A damper limits the sway of a hanging pallet carrier. Its lower eye is bolted into a U-shaped bracket on the side of a steel arm, and this part backs that bracket. The datum is the bolt's axis, which points at the arm.

- Bracket: 5 mm sheet, 40 mm wide, 52 mm over its two ears. Its floor's underside lies 32 mm below the axis; its outer bends have an 11 mm radius. One ear is welded to the arm.
- Arm: 4 mm tube wall, upright, 26 mm from the eye's middle. Its flat part ends 102 mm below the axis.
- The weld between bracket and arm needs room.
- Load: 2.9 kN downward at the end of the sway.
- Below the bracket there is free space.
- 240 a year.

Without help, the ear away from the arm hangs on the bracket's floor alone. Half of 2.9 kN at a 47 mm lever gives 68 N m on a strip 40 x 5 mm: about 400 MPa, well past yield.

An upright plate under the floor cures this. It is 8 mm thick and runs from ear to ear. Under the middle of the bracket it is about 50 mm deep, so the stress there drops to about 10 MPa, and mild steel will do.

Its upper edge follows the floor and the outer bend, and reaches 4 mm past the far ear for a weld. Its lower edge slopes down to the arm and ends 102 mm below the axis, where the wall's flat ends. There the push meets the tube's corner and not the middle of a thin wall. A notch beside the arm leaves room for the bracket's own weld.

It is one flat laser-cut piece.

CAD program (build123d, mm):

```python
"""Lower clevis rib, drawn lying flat: x runs along the bolt's axis from the eye's middle to the arm, and y points up."""

from build123d import *

ARM = (40, 100, 4)
LOWER_ARM_Z = 1718
LOWER_EYE = (300, 1778)
CLEVIS_T = 5
CLEVIS_GAP = 42
CLEVIS_REACH = 32
CLEVIS_R = 6
RIB_T, RIB_TOE = 8, 10  # a rib backs each clevis from ear to ear, and runs across the arm's wall to its far corner
CUT = Mode.SUBTRACT
reach = LOWER_EYE[1] - LOWER_ARM_Z + ARM[1] / 2 - 2 * ARM[2]

half, bend = CLEVIS_GAP / 2 + CLEVIS_T, CLEVIS_R + CLEVIS_T
top = bend / 2 - CLEVIS_REACH
with BuildPart() as rib:
    with BuildSketch():
        Polygon((half, top), (-half - RIB_T / 2, top), (-half - RIB_T / 2, top - 2 * RIB_TOE), (half - RIB_TOE, -reach), (half, -reach), align=None)
        RectangleRounded(2 * half, 2 * CLEVIS_REACH, bend, mode=CUT)
        with Locations((half, -CLEVIS_REACH)):  # room for the weld in the groove between clevis and arm
            Rectangle(bend, bend, align=(Align.MAX, Align.MIN), mode=CUT)
    extrude(amount=RIB_T)

result = rib.part
```
